- Joins a small propeller motor to the foam nose of a 320 g airplane.
- Datum: the thrust line, with X across and Y up, in mm. The plate's front face is 17 behind the nose's front edge.
- The nose is a cross of 9 mm foam sheets, one level and one upright, both centred on the thrust line. They are open to 15.5 from the axis, for the motor, and may be slotted further out. Foam is available to 50 on either side and 45 above and below.
- The motor's base has four holes for 2 mm tapping screws on a circle of 25, on the X and Y axes. The shaft's end sits in the middle, just ahead of the plate.
- Three motor leads of 1.6 pass the plate 17 to one side and 17 below the axis.
- Loads: 7.5 N forward, 0.07 N m of torque. The foam crushes at about 0.15 MPa.
- Five a year.

The thrust pulls the plate forward against the foam in front of it, so the plate needs arms that reach well into both sheets. They run to 38 mm at the sides and 26 mm above and below. Each is at least 7 mm wide, which puts at least 2 × 7 × (22.5 + 10.5) = 460 mm² on the foam: 7.5 / 460 = 0.016 MPa, about a tenth of what it bears. The arms' slots run right through the sheets, so they don't stop the plate from turning about the thrust line: the glue on the arms holds the motor's torque, and the plate must not go in dry. On the front faces alone that is 70 / (2 × 7 × (22.5 × 26.75 + 10.5 × 20.75)) = 0.006 MPa of shear, which is little for glue and foam.

Between the arms the outline is cut back in hollow arcs, and the motor leads pass through one of them.

Plywood of 3 mm holds tapping screws and glues well to foam. At 1.9 N a screw, 1.4 mm pilot holes in it are enough. An 8 mm hole in the middle clears the shaft's end. The outline is laser-cut, and the pilots are drilled in a jig, because their fit decides the screws' hold.

The part in OpenSCAD (millimetres):

```openscad
// Motor mount.

$fn = 96;

mount_t = 3;
mount_half = 38;
mount_high = 26;
mount_tip = 3.5;
mount_waist = 12.5;
base_circle = 25;
base_pilot = 1.4;               // for 2 mm tapping screws
shaft_r = 4;

// centre of the circle through three points
function arc_centre(a, b, c) =
    let (u = b - a, v = c - a)
    a + [v[1] * (u * u) - u[1] * (v * v),
         u[0] * (v * v) - v[0] * (u * u)] / (2 * cross(u, v));

side_end = [mount_half, mount_tip];
side_mid = [mount_waist + 2, mount_waist];
top_end = [mount_tip, mount_high];
waist_centre = arc_centre(side_end, side_mid, top_end);
waist_r = norm(side_end - waist_centre);

module outline() {
    difference() {
        square([2 * mount_half, 2 * mount_high], center = true);
        for (x = [-1, 1], y = [-1, 1])
            translate([x * waist_centre[0], y * waist_centre[1]])
                circle(waist_r, $fn = 360);
    }
}

module base_holes() {
    for (a = [0 : 90 : 270])
        rotate(a)
            translate([base_circle / 2, 0])
                circle(d = base_pilot);
}

linear_extrude(mount_t)
    difference() {
        outline();
        circle(shaft_r);        // clears the shaft's end
        base_holes();
    }
```
